Three planet gears turn on 6 mm hardened pins that also need holding at their free ends. The pins stand on a 13.5 mm radius at 0, 120 and 240°, and reach 2.3 mm past the ends of three posts on the carrier, which have M3 threads on a 14.5 mm radius at 60, 180 and 300°. This part sits on those posts and turns with them at 600 rpm. Each pin loads it with up to 235 N sideways. A 12 mm sun gear passes through its middle; a fixed face lies 3.3 mm beyond the post ends, and the surrounding ring gear is 42 mm across its tooth tips. Make 500 a year.

There is only 3.3 mm before the fixed face, so the plate is 2.5 mm thick and its screws must be countersunk flush. It is turned and parted from 42CrMo4 bar, 38 mm across, which clears the ring's teeth by 2 mm all round. The 15 mm opening clears the sun by 1.5 mm.

The pins are pressed into holes of 5.98 mm. Between the chamfers about 1.6 mm of each pin bears: 235 / (6 x 1.6) = 24 MPa.

Holes reamed separately in plate and carrier can differ in spacing, and forced pins would lean and skew the planets' bearings. So the plate is screwed onto its carrier and the holes are drilled and reamed through both. Before they are parted, the two are marked across one post; they stay a pair and go back together mark on mark. Lead-ins on the inner face are spotted beforehand, since that face is then covered.

CAD program (CadQuery, mm):

```python
"""Carrier plate. Its outer face, with the screw heads, lies at z = 0; the posts bear on its inner face at z = 2.5."""

import math
import cadquery as cq

EDGE = 0.3
TIGHT = 0.02  # off a hole that grips a bought pin
CLEAR = {2: 2.4, 2.5: 2.8, 3: 3.4, 4: 4.5, 5: 5.5, 6: 6.6}


def polar(radius, angle):
    return radius * math.cos(math.radians(angle)), radius * math.sin(math.radians(angle))


MODULE = 0.6
SUN_TEETH = 18
PLANET_TEETH = 27
PLANET_ANGLES = (0, 120, 240)
PLANETS = [polar(MODULE * (SUN_TEETH + PLANET_TEETH) / 2, a) for a in PLANET_ANGLES]
PLANET_PIN_D = 6
CARRIER_D = 38
CARRIER_PLATE_T = 2.5
CARRIER_PLATE_BORE = 15
CARRIER_SCREW_AT = 14.5
FLAT_HEAD_D = 6.72
CARRIER_HOLES = [polar(CARRIER_SCREW_AT, a + 60) for a in PLANET_ANGLES]

plate = (
    cq.Workplane("XY")
    .circle(CARRIER_D / 2)
    .circle(CARRIER_PLATE_BORE / 2)
    .extrude(CARRIER_PLATE_T)
    .edges("%CIRCLE")
    .chamfer(EDGE)
)
plate = (
    plate.faces(">Z")
    .workplane(origin=(0, 0, 0))
    .pushPoints(PLANETS)
    .cskHole(PLANET_PIN_D - TIGHT, PLANET_PIN_D + 2 * EDGE, 90)
)
plate = (
    plate.faces("<Z")
    .workplane(origin=(0, 0, 0))
    .pushPoints(CARRIER_HOLES)
    .cskHole(CLEAR[3], FLAT_HEAD_D, 90)
)

result = plate
```
